Each side of a scrubber's brush deck has a flexible blade that keeps thrown water in, pressed to the floor by a spring of 45 to 75 N. It lies on the outside of a steel backing, which is straight at first and then curves inward on a 250 mm radius; the other side is its mirror image. With the blade's front end and the backing's lower edge as datum, and lengths taken along the curve, the backing runs 359 mm back and 66 mm up, and M6 screws pass through it 64, 197 and 324 mm back, 23 mm up. A steel band 22 mm high clamps the blade along that line. The backing's edge is 20 mm above the floor when the blade should touch. Rental crews wear blades out quickly, and would like one spare to fit anywhere. Machines take 1,600 a year, without spares.

One spare for both sides means a flat blade, which takes its curve only as it is screwed on. With the screw line at half height, a worn blade can also be turned upside down for a fresh edge.

The screw line sets the height: 43 mm from the screws down to the floor and 43 mm up to the top of the backing, 86 mm in all. The blade is about 360 mm long, as long as the backing behind it.

Polyurethane rubber stands up to abrasion and detergent. At 4 mm it is soft enough to be pulled round the 250 mm curve by its screws, so it needs no moulding; a steel-rule die cuts the outline and the three 6.6 mm holes from sheet in one stroke.

The model, in FreeCAD:

```python
"""Side blade, drawn bent as it sits on the left backing (CARRIER), with the deck raised 14 mm off its touching height.
x runs left from the machine's middle, y rearward from its nose, z up from the floor; the blade's front end is at y = 323, the backing's lower edge at z = 34."""

import math
import FreeCAD as App
import Part
from FreeCAD import Vector

CLEAR = {3: 3.4, 4: 4.5, 5: 5.5, 6: 6.6, 8: 9, 10: 11}  # ISO 273 medium; tapped holes are drawn at the thread's size
DECK_GAP = 14
BEND = math.radians(38)
CARRIER = [(364, 285), (364, 590, 250), (364 - 98 * math.sin(BEND), 590 + 98 * math.cos(BEND))]
BLADE_Z = (DECK_GAP, 100)
BLADE_T = 4
BLADE_START = 38
BLADE_SCREWS = (102, 235, 362)

BEND_R = CARRIER[1][2]
BEND_Y = CARRIER[1][1] - BEND_R * math.tan(BEND / 2)  # where the bend begins
BEND_CENTRE = Vector(CARRIER[0][0] - BEND_R, BEND_Y, 0)


def outward(a):
    """The way out of the bend at an angle from its beginning."""
    return Vector(math.cos(a), math.sin(a), 0)


def along(s, z=0.0):
    """The point so far along the carrier's front run and bend, and the way to the right of its run."""
    past = s - (BEND_Y - CARRIER[0][1])
    way = outward(max(past, 0) / BEND_R)
    return BEND_CENTRE + way * BEND_R + Vector(0, min(past, 0), z), way


def side_line(out, z):
    """The blade's run at a distance outside the carrier: front end, bend's start, middle and end, rear end."""
    up = Vector(0, 0, z)
    front = Vector(CARRIER[0][0] + out, CARRIER[0][1] + BLADE_START, z)
    bend = [BEND_CENTRE + outward(a) * (BEND_R + out) + up for a in (0, BEND / 2, BEND)]
    rear = Vector(CARRIER[2][0], CARRIER[2][1], z) + outward(BEND) * out
    return [front, *bend, rear]


BLADE_MIDDLE = sum(BLADE_Z) / 2


def make_side_blade():  # reversible, so one shape serves both sides
    inner = side_line(0, BLADE_Z[0])
    outer = side_line(BLADE_T, BLADE_Z[0])
    edges = [
        Part.LineSegment(outer[0], outer[1]).toShape(),
        Part.Arc(outer[1], outer[2], outer[3]).toShape(),
        Part.LineSegment(outer[3], outer[4]).toShape(),
        Part.LineSegment(outer[4], inner[4]).toShape(),
        Part.LineSegment(inner[4], inner[3]).toShape(),
        Part.Arc(inner[3], inner[2], inner[1]).toShape(),
        Part.LineSegment(inner[1], inner[0]).toShape(),
        Part.LineSegment(inner[0], outer[0]).toShape(),
    ]
    blade = Part.Face(Part.Wire(edges)).extrude(Vector(0, 0, BLADE_Z[1] - BLADE_Z[0]))
    holes = []
    for s in BLADE_SCREWS:
        point, way = along(s, BLADE_MIDDLE)
        holes.append(Part.makeCylinder(CLEAR[6] / 2, BLADE_T + 3, point + way * (BLADE_T + 2), way * -1))
    return blade.cut(holes)


result = make_side_blade()
Part.show(result)
```
